Users of a biosafety cabinet work on a loose surface that must keep a 4 litre spill, carry 250 N, weigh under 10 kg and lift out without tools. It lies between side walls 1178 mm apart, and between the rear wall and a grille that begins 542 mm in front of it; its top is level with the grille, 13.5 mm above four supports that are 22 mm wide and at most 338 mm apart. Steps on the supports, 4.5 to 9 mm from the rear wall and 7 mm above their bearing faces, are there for it to tilt on, against lugs that stand 2.5 to 4.5 mm from that wall and 5 mm higher than the steps, and two lifting knobs with 4 mm spigots belong 513 mm to each side of the middle, 528 mm from the rear wall; it is wiped with 70% ethanol and sometimes bleach, and we build 2,000 cabinets a year.

A spill calls for a dish, and a dish drawn from one sheet has no welded corners to clean. The blank is 304, drawn, restruck to its final radii, then trimmed and pierced. Bleach pits 304 if it is left to dry, so it must be rinsed off with water after each use.

- **Thickness:** about 0.68 m² of 1.5 mm sheet weighs 8 kg; 2 mm would weigh 10.7 kg. With 250 N along the middle of the widest span, 250 × 338 / 4 = 21,100 N mm on 179 mm³ gives 118 MPa.
- **Dish:** the height above the supports less the sheet leaves 12 mm. At 1156 × 486 mm that holds about 6.7 litres.
- **Walls:** 8° of draft releases the punch. Corners of 7 mm and a 3 mm floor radius can be wiped.
- **Edge:** turned down 6 mm all round except at the finger notches, it stiffens the rim and clears the steps by 0.5 mm until the tray is tilted.
- **Front rim:** 42 mm wide, it has room for the knob holes and two finger notches outside the dish.

The part in CadQuery (millimetres):

```python
"""Work tray. x = 0 is the middle, the rear wall's face is at y = -100 with the user towards -y, and z = 0 is the rim's top."""

import math
import cadquery as cq

T = 1.5
SIDES = (-1, 1)  # left, right
TRAY_X, TRAY_REAR, TRAY_FRONT, DISH, RIM, FRONT_RIM = 585, -105, -640, 12, 7, 42
DISH_DRAFT, DISH_COVE, TRAY_CORNER = 8, 3, 7
TRAY_LIP = 6  # the rim is turned down all round
KNOB_X, KNOB_Y, KNOB_HOLE, NOTCH_X = 513, -628, 4.2, 446


def patch(x0, y0, x1, y1, radius):
    """Sketches a rectangle between two corners, with its corners rounded."""
    return (
        cq.Sketch()
        .push([((x0 + x1) / 2, (y0 + y1) / 2)])
        .rect(abs(x1 - x0), abs(y1 - y0))
        .reset()
        .vertices()
        .fillet(radius)
        .reset()
    )


def lip_block(inset, lip):
    """The block within the turned-down edge, inset from the outside of the sheet."""
    outline = patch(
        inset - TRAY_X, TRAY_FRONT + inset, TRAY_X - inset, TRAY_REAR - inset, TRAY_CORNER + T - inset
    )
    return cq.Workplane("XY", origin=(0, 0, -inset)).placeSketch(outline).extrude(inset - lip)


def dish_block(wall):
    """The drafted block of the dish, a wall's thickness outside its inner face."""
    wider = wall * math.tan(math.radians(45 - DISH_DRAFT / 2))
    outline = patch(
        RIM - TRAY_X - wider,
        TRAY_FRONT + FRONT_RIM - wider,
        TRAY_X - RIM + wider,
        TRAY_REAR - RIM + wider,
        TRAY_CORNER + wider,
    )
    return cq.Workplane("XY", origin=(0, 0, -wall)).placeSketch(outline).extrude(-DISH, taper=DISH_DRAFT)


def dished(lip=TRAY_LIP):
    """A sheet with the tray's dish drawn in and its edge turned down, the rim's top at z = 0."""
    sheet = lip_block(0, lip).cut(lip_block(T, lip))  # outside, then inside of the lip
    sheet = sheet.union(dish_block(T)).cut(dish_block(0))  # outside, then inside of the dish
    for z, radius in ((-DISH, DISH_COVE), (-DISH - T, DISH_COVE + T), (-T, T), (0, 2 * T)):
        sheet = sheet.edges().filter(lambda e: abs(e.Center().z - z) < 0.01).fillet(radius)
    return sheet


notches = (
    cq.Workplane("XY")
    .pushPoints([(s * NOTCH_X, TRAY_FRONT) for s in SIDES])
    .slot2D(56, 34, 90)  # finger notches
    .extrude(-TRAY_LIP)
)
knob_holes = (
    cq.Workplane("XY")
    .pushPoints([(s * KNOB_X, KNOB_Y) for s in SIDES])
    .circle(KNOB_HOLE / 2)
    .extrude(-TRAY_LIP)
)

result = dished().cut(notches).cut(knob_holes)
```
